One part a year, between a rotary actuator and the boom that it slews on a subsea vehicle.

Datum: the slew axis, x toward the boom. Below is the actuator's output, a face of 110 diameter. On a circle of 80 it has four M12 threads at 45 degrees to x, 25 deep, and between them four 12 mm pins that stand 18 proud. The pins are c11, about 0.15 under size, so that all four enter.

Above, three 6061 plates, each 20 thick, are welded on upright. Two side cheeks stand at y ±61.5 to ±81.5, from x −60 to 85. A lug for the boom's ram stands on the centreline, from x −49 to 153. The actuator is bolted on after welding.

It turns with up to 2.3 kNm, and the loaded boom tips it with about 2.5 kNm. Seawater.

The torque should go through the pins, not the screws. Four pins at a radius of 40 carry 2,300 / (4 x 0.04) = 14.4 kN each. In reamed 12 mm holes that is 14,400 / (12 x 18) = 67 MPa of bearing, which 6061-T6 takes. The screw holes are 13.5, so the screws clamp and hold against tipping, but need not carry the torque.

The plate is 30 thick. It is deeper than the pins, and stiff enough to spread the boom's tipping load from the cheeks to the small output face.

The outline follows what stands on it. It is 176 wide under the cheeks, with 6.5 outside them for the weld, and tapers to a nose at x 172 under the lug. M12 cap heads clear the lug by 9, so they can be reached after welding. The plate is plasma-cut, then drilled, with the pin holes at 10 for a start. These are bored and reamed to 12 from below after welding, as the welds' shrinkage could use up the pins' 0.15 of play. The lug closes two of them on top, but leaves 12 of depth beyond the pins for the reamer's lead.

The part in CadQuery (millimetres):

```python
"""Turret base."""

import cadquery as cq

HEAVY_PLATE = 30
CLEAR = {3: 3.2, 5: 5.5, 6: 6.6, 8: 9, 10: 11, 12: 13.5, 16: 17.5, 20: 22}

LARGE_ROTARY = dict(d=170, length=200, screw=12, case_circle=142, boss=110, stand=60, output_circle=80)


def drive_pins(plate, size):
    """They stand between the output's screws, are as thick as these, and carry the torque in reamed holes."""
    return plate.polarArray(size["output_circle"] / 2, 0, 360, 4).hole(size["screw"])


def seat_for_output(plate, size):
    plate = plate.faces(">Z").workplane(origin=(0, 0, 0))
    plate = plate.polarArray(size["output_circle"] / 2, 45, 360, 4).hole(CLEAR[size["screw"]])
    return drive_pins(plate, size)


def make_turret_base():
    plate = (
        cq.Workplane("XY")
        .polyline([(-85, -88), (110, -88), (172, -25), (172, 25), (110, 88), (-85, 88)])
        .close()
        .extrude(HEAVY_PLATE)
        .edges("|Z and (not <X)")
        .fillet(10)
        .edges("|Z and <X")
        .fillet(24)
    )
    return seat_for_output(plate, LARGE_ROTARY)


result = make_turret_base()
```
